- Closes the vacuum chamber of a window cleaning robot and carries the units above it. 50,000 a year.
- Datum: fan axis; Z = 0 on the tray's boss tops, at ±(54, 31), ±(38, -61.5), ±(34, 28) and ±(0, -44.5) mm.
- Chamber wall, top at Z -1: centreline at Y ±22.3, ended by arcs of radius 27.65 about (±73, 0). A foam gasket along it, 3.8 wide and 1.5 thick, is squeezed to 1.
- Fan: turning eye tube 26 across, from Z 0.3 up; housing bore 76, rim at Z 2.8. Keep them concentric. A foam gasket under the rim, 80.8 across and 1.5 thick, is squeezed to 1.
- Hold down two motors, 27.7 across, lying along X at Y -43.7 and +43.7, Z -7; press at X 38 and -38.
- Hold down a soft pump sleeve, 18.5 across, along X at Y 45.5, Z -10, near X 62.
- Support a circuit board at (-49, ±23), Z 7, and a tank at (37.5, -24) and (38.5, 35.5), Z 19.
- Pressure tap at (-41.5, 14) for a hose of 2.5 bore.
- 2.5 kPa vacuum below; damp air.

Suction on the chamber's area, about 4,350 mm², is only 11 N, so position matters more than strength. One ABS moulding does all the holding and saves separate brackets.

The plate is 1.8 mm thick, with a rib 4 mm deep inside each long chamber wall. Its inlet is 26.9 mm across, which leaves 0.45 mm round the turning eye. A ring spigot of 75.7 mm centres the housing within 0.15 mm a side, so the eye cannot rub.

Two bridges cross the motors, with 1.4 mm above each can for a squeezed pad. Their open sides lean 3.5°, so the mould halves shut against each other and no slide is needed. A rib with a 9 mm radius presses the pump sleeve by 0.25 mm.

Drafted posts rise to the board and the tank, with pilot holes for screws. The pressure tap is a plain stub 3 mm across at its tip, over which the hose stretches.

The model, in CadQuery:

```python
"""Chamber cover. X and Y are the brief's; the brief's Z = 0, the tray's boss tops, is at Z = 44 here (COVER_Z)."""

import math
import cadquery as cq

WALL = 1.8
THIN_WALL = 1.6
RIB = 1.2
DRAFT = 0.6
SHUT_OFF = 3.5
BOSS_D, PILOT_D, PILOT_DEPTH, CLEAR_D, EAR_D = 6, 2.3, 9, 3.3, 8  # for 2.9 thread-forming screws
SMALL_BOSS_D = 4.8
SMALL_PILOT_D = 1.75
DISC_X = 73
WORM_MODULE = 0.8
WORM_PITCH_D = 6.4
WORM_WHEEL_TEETH = 36
HELIX = math.asin(WORM_MODULE / WORM_PITCH_D)
WORM_WHEEL_D = WORM_WHEEL_TEETH * WORM_MODULE / math.cos(HELIX)
SPUR_MODULE = 1
PINION_TEETH = 12
GEAR_TEETH = 50
IDLER_ANGLE, IDLER_DISTANCE = -57, SPUR_MODULE * (PINION_TEETH + GEAR_TEETH) / 2
IDLER = (DISC_X + IDLER_DISTANCE * math.cos(math.radians(IDLER_ANGLE)), IDLER_DISTANCE * math.sin(math.radians(IDLER_ANGLE)))
MOTOR_X, MOTOR_Y, MOTOR_Z = 70, IDLER[1] - (WORM_WHEEL_D + WORM_PITCH_D) / 2, 37
MOTOR_D = 27.7
MOTOR_LENGTH = 47
MOTOR_FLOAT = 0.5
STRAP_X = 38
STRAP_WIDTH = 7.4
MOTOR_PAD = (7, 10, 2)
CASE_R = 26.7
CASE_WALL = 1.65
COVER_Z = 44
COVER_TOP = COVER_Z + WALL
CHAMBER_Y = 22.3
GASKET_WIDTH = 3.8
CORNER_SCREW, STRAP_SCREW, FAN_SCREWS = (54, 31), (STRAP_X, -61.5), [(34, 28), (0, -44.5)]
PORT, PORT_TOP = (-41.5, 14), 53
INLET_D = 26.9
HOUSING_BORE_R = 38
SPIGOT_TOP = 48.6
FAN_GASKET_R = 40.4
TANK_LID_Z = 63
TANK_SCREWS = [(37.5, -24), (38.5, 35.5)]
PUMP_Y = 45.5
PUMP_Z = 34
SLEEVE_D = 18.5
PUMP_CRADLES_X = (57, 67)
BARB_D = 3
BARB_BORE = 1.4
MAIN_BOARD_Z = 51
CHAMBER_POSTS = [(-49, 23), (-49, -23)]
SIDES = (0, 180)  # the two drives are alike, turned half round


def lean(height, angle=DRAFT):
    return abs(height) * math.tan(math.radians(angle))


def both(points):
    """The points of one drive, and those of the other."""
    return [(s * x, s * y) for s in (1, -1) for x, y in points]


def post(at, root, tip, d):
    """A drafted boss or core pin, d across at its tip."""
    return cq.Solid.makeCone(d / 2 + lean(tip - root), d / 2, abs(tip - root), cq.Vector(*at, root), cq.Vector(0, 0, tip - root))


def pilot(at, mouth, floor, d=PILOT_D):
    """A drafted hole for a thread-forming screw, d across half way along the screw's grip."""
    return post(at, mouth, floor, d + 2 * lean(PILOT_DEPTH / 2) - 2 * lean(floor - mouth))


def midway(a, b, z):
    """A workplane half way from a to b, its x along the way."""
    return cq.Workplane(cq.Plane(((a[0] + b[0]) / 2, (a[1] + b[1]) / 2, z), (b[0] - a[0], b[1] - a[1], 0), (0, 0, 1)))


def rib(a, b, root, tip, t=RIB):
    """A drafted rib from a to b, t thick at its tip."""
    length, g = math.dist(a, b), lean(tip - root)
    return (
        midway(a, b, root)
        .rect(length + 2 * g, t + 2 * g)
        .workplane(offset=tip - root)
        .rect(length, t)
        .loft(ruled=True)
    )


def lathed(points):
    """A solid of revolution about Z from its section, as (radius, height)."""
    return cq.Workplane("XZ").polyline(points).close().revolve(360, (0, 0, 0), (0, 1, 0))


def along_x(x0, x1, y, z, d):
    return cq.Workplane("YZ", origin=(x0, y, z)).circle(d / 2).extrude(x1 - x0)


def plate():
    """The workplane of the cover's underside."""
    return cq.Workplane("XY", origin=(0, 0, COVER_Z))


def chamber_outline(grow):
    """The middle of the vacuum chamber's wall, moved outward by grow; the gear cases' walls are its ends."""
    r = CASE_R + CASE_WALL - 0.7
    return (
        plate()
        .rect(2 * (DISC_X - math.sqrt(r * r - CHAMBER_Y * CHAMBER_Y) + 1 + grow), 2 * (CHAMBER_Y + grow))
        .extrude(WALL)
        .pushPoints(both([(DISC_X, 0)]))
        .circle(r - grow)
        .cutBlind(WALL)
    )


CHAMBER_SCREWS, ALL_FAN_SCREWS = both([CORNER_SCREW, STRAP_SCREW]), both(FAN_SCREWS)


def ear(at, root):
    """An ear round a screw, with a web to the second point."""
    return midway(at, root, COVER_Z).slot2D(math.dist(at, root) + EAR_D, EAR_D).extrude(WALL)


STRAP_Z = MOTOR_Z + MOTOR_D / 2 + 0.7 * MOTOR_PAD[2]


def strap(grow, length):
    """The room under the bridge over a drive motor, grown by so much; its open sides lean, where the mould's halves shut on each other."""
    top, foot, crown = MOTOR_PAD[1] + 2 + 0.8 * grow, MOTOR_D - 0.6 + 2.7 * grow, STRAP_Z + grow
    return (
        cq.Workplane("XY", origin=(STRAP_X, MOTOR_Y, COVER_Z))
        .rect(length + 2 * lean(crown - COVER_Z, SHUT_OFF), foot)
        .workplane(offset=crown - COVER_Z)
        .rect(length, top)
        .loft(ruled=True)
    )


saddle, stiffener_y = [(sum(PUMP_CRADLES_X) / 2, PUMP_Y + y) for y in (-7, 7)], CHAMBER_Y - GASKET_WIDTH / 2 - 1.2
can = along_x(MOTOR_X - MOTOR_LENGTH - MOTOR_FLOAT, MOTOR_X, MOTOR_Y, MOTOR_Z, MOTOR_D)

cover = chamber_outline(GASKET_WIDTH / 2 + 0.2).union(plate().circle(FAN_GASKET_R + 0.2).extrude(WALL))
webs = [((x, y), (x, 0)) for x, y in both([STRAP_SCREW, *FAN_SCREWS])]
webs += [((x, y), (0.85 * x, 0.6 * y)) for x, y in both([CORNER_SCREW]) + TANK_SCREWS + CHAMBER_POSTS]
webs += [(TANK_SCREWS[1], CORNER_SCREW), (CORNER_SCREW, saddle[0]), saddle]
for at, root in webs:
    cover = cover.union(ear(at, root))
gusset = [FAN_SCREWS[0], (FAN_SCREWS[0][0], CHAMBER_Y), (CORNER_SCREW[0] - 4, CHAMBER_Y), CORNER_SCREW, TANK_SCREWS[1]]
cover = cover.union(plate().polyline(gusset).close().extrude(WALL))
cover = cover.cut(plate().pushPoints(CHAMBER_SCREWS + ALL_FAN_SCREWS).circle(CLEAR_D / 2).extrude(WALL))
cover = cover.cut(plate().circle(INLET_D / 2).extrude(WALL))

for side in SIDES:
    turn = ((0, 0, 0), (0, 0, 1), side)
    cover = (
        cover.union(strap(THIN_WALL, STRAP_WIDTH).rotate(*turn))
        .union(rib((-48, stiffener_y), (48, stiffener_y), COVER_Z, COVER_Z - 4).rotate(*turn))
        .cut(strap(0, STRAP_WIDTH + 2).rotate(*turn))
        .cut(can.rotate(*turn))
    )

r = HOUSING_BORE_R - 0.15  # the spigot centres the fan's eye in the inlet
cover = cover.union(lathed([(r - RIB, COVER_TOP), (r, COVER_TOP), (r - 0.02, SPIGOT_TOP - 0.8), (r - 0.3, SPIGOT_TOP), (r - RIB + 0.03, SPIGOT_TOP)]))

posts = [post(PORT, COVER_TOP, PORT_TOP, BARB_D)]
posts += [post(at, COVER_TOP, MAIN_BOARD_Z, SMALL_BOSS_D) for at in CHAMBER_POSTS]
posts += [post(at, COVER_TOP, TANK_LID_Z, BOSS_D) for at in TANK_SCREWS]
for boss in posts:
    cover = cover.union(boss)

cover = cover.union(rib(*saddle, COVER_Z, PUMP_Z + 5, 1.5).cut(along_x(0, 100, PUMP_Y, PUMP_Z, SLEEVE_D - 0.5)))  # holds the pump down

pilots = [pilot(at, MAIN_BOARD_Z, COVER_Z + 1.2, SMALL_PILOT_D) for at in CHAMBER_POSTS] + [pilot(at, TANK_LID_Z, COVER_Z + 1.5) for at in TANK_SCREWS]
for core in [*pilots, post(PORT, COVER_Z, PORT_TOP, BARB_BORE - 0.2)]:
    cover = cover.cut(core)

result = cover
```
